This skin covers the right half of a router's welded bed and carries its table brackets. Datum: the seam at the bed's middle, the rear wall's outer face and the floor plate's top.

- Covers 1,990 from the seam to the right end.
- Rib edges run level at height 657 to 137 forward, fall to height 182 at 747, run level to 962, then drop to the floor plate. Their outer corners are rounded to 24.
- Three table brackets are welded on top; each brings about 1,200 N, centred 600 forward.
- Levelling feet stand at 608 and 1,825 along, 910 forward; their nuts, 30 across flats, seat at height 25 and go in from the front.
- A post's stay is welded to the front at 605 along, heights 95 to 135.
- A 90 tube enters the front at 1,027 along, height 100. Its 50 hose rises through the slope about 355 forward.
- 120 a year.

One plate can follow the ribs from ridge to foot, which saves three long welds and the distortion they bring. I use 8 mm S355, laser cut flat with all its openings and then folded three times. The inside radius is 20 mm, two and a half times the thickness, so the plate bends without cracking and clears the ribs' 24 mm corners.

The slope comes out at 38 degrees, and the upright sill in front is 190 mm high.

- Two pockets, 160 mm wide and 75 high, open at the lower edge in front of the feet. They leave 20 mm of plate under the post's stay for its weld.
- The tube's hole is 91 mm, half a millimetre clear all round.
- The hose crosses the slope at an angle, so its opening is longer than wide: 150 mm along the slope by 90, with 40 mm corners.

The model, in FreeCAD:

```python
"""Right bed shell.

x runs right from the seam, y to the rear and z up. The origin lies 1200 in front of the rear wall's outer face, and 80 below the floor plate's top.
"""

import math

import FreeCAD as App
import Part
from FreeCAD import Vector


def beside(path, by):
    """The line that runs `by` to the left of a path, seen from +x."""
    ways = [(b - a).normalize() for a, b in zip(path, path[1:])]
    lefts = [Vector(1, 0, 0).cross(w) for w in ways]
    mitres = [(a + b) * (1 / (1 + a.dot(b))) for a, b in zip(lefts[:1] + lefts, lefts + lefts[-1:])]
    return [p + m * by for p, m in zip(path, mitres)]


def polygon(corners, radii):
    """A polygon's face; radii rounds the corners that it numbers."""
    starts, ends, arcs = [], [], []
    for k, p in enumerate(corners):
        a = (corners[k - 1] - p).normalize()
        b = (corners[(k + 1) % len(corners)] - p).normalize()
        r = radii.get(k, 0)
        half = a.getAngle(b) / 2
        starts.append(p + a * (r / math.tan(half)))
        ends.append(p + b * (r / math.tan(half)))
        middle = p + (a + b).normalize() * (r / math.sin(half) - r)
        arcs.append(Part.Arc(starts[k], middle, ends[k]).toShape() if r else None)
    edges = []
    for k, arc in enumerate(arcs):
        edges.append(Part.LineSegment(ends[k - 1], starts[k]).toShape())
        if arc:
            edges.append(arc)
    return Part.Face(Part.Wire(edges))


def slab(w, h, z0, z1, x, y, r, on):
    """A rectangle with corners of radius r, from z0 to z1."""
    corners = [
        Vector(x - w / 2, y - h / 2, z0),
        Vector(x + w / 2, y - h / 2, z0),
        Vector(x + w / 2, y + h / 2, z0),
        Vector(x - w / 2, y + h / 2, z0),
    ]
    solid = polygon(corners, dict.fromkeys(range(4), r)).extrude(Vector(0, 0, z1 - z0))
    return solid.transformed(on.toMatrix())


def folded(path, t, length, r):
    """Sheet of thickness t that lies left of a path, bent at an inside radius r."""
    path = [Vector(0, y, z) for y, z in path]
    inner, radii = beside(path, t), {}
    for k, (a, b, c) in enumerate(zip(path, path[1:], path[2:]), 1):
        turns_left = (b - a).cross(c - b).x > 0
        radii[k], radii[2 * len(path) - 1 - k] = (r + t, r) if turns_left else (r, r + t)
    return polygon(path + inner[::-1], radii).extrude(Vector(length, 0, 0))


BED_L = 3980
BED_REAR = 1200
BED_TOP = 745
FLOOR_Z = 70
FLOOR_T = 10
BED_Z = FLOOR_Z + FLOOR_T
SILL_Y, SILL_TOP, SLOPE_Y = 230, 270, (450, 1060)
SHELL_T = 8
SHELL_R = 20
SHELL_PATH = [(BED_REAR, BED_TOP), (SLOPE_Y[1], BED_TOP), (SLOPE_Y[0], SILL_TOP), (SILL_Y, SILL_TOP), (SILL_Y, BED_Z)]
FOOT_X = (608, 1825)
POCKET_W, POCKET_H = 160, 75
TUBE_X = 1027
TUBE_Z = 180
TUBE_D = 90
OVER = 1  # the cutters stand out of the sheet on both sides
side = 1

foot, ridge = Vector(0, SLOPE_Y[0], SILL_TOP), Vector(0, SLOPE_Y[1], BED_TOP)
rise = math.degrees(math.atan2(ridge.z - foot.z, ridge.y - foot.y))
slope = App.Placement(foot + (ridge - foot) * 0.62, App.Rotation(Vector(1, 0, 0), rise))
sill = App.Placement(Vector(0, SILL_Y, 0), App.Rotation(Vector(1, 0, 0), 90))

shell = folded(SHELL_PATH, SHELL_T, side * BED_L / 2, SHELL_R)
for x in FOOT_X:
    shell = shell.cut(slab(POCKET_W, 2 * POCKET_H, -SHELL_T - OVER, OVER, side * x, BED_Z, 15, sill))
shell = shell.cut(
    Part.makeCylinder(
        (TUBE_D + 1) / 2, SHELL_T + 2 * OVER, Vector(side * TUBE_X, SILL_Y - OVER, TUBE_Z), Vector(0, 1, 0)
    )
)
shell = shell.cut(slab(90, 150, -SHELL_T - OVER, OVER, side * TUBE_X, 0, 40, slope))  # for the vacuum hose

result = shell
Part.show(result)
```
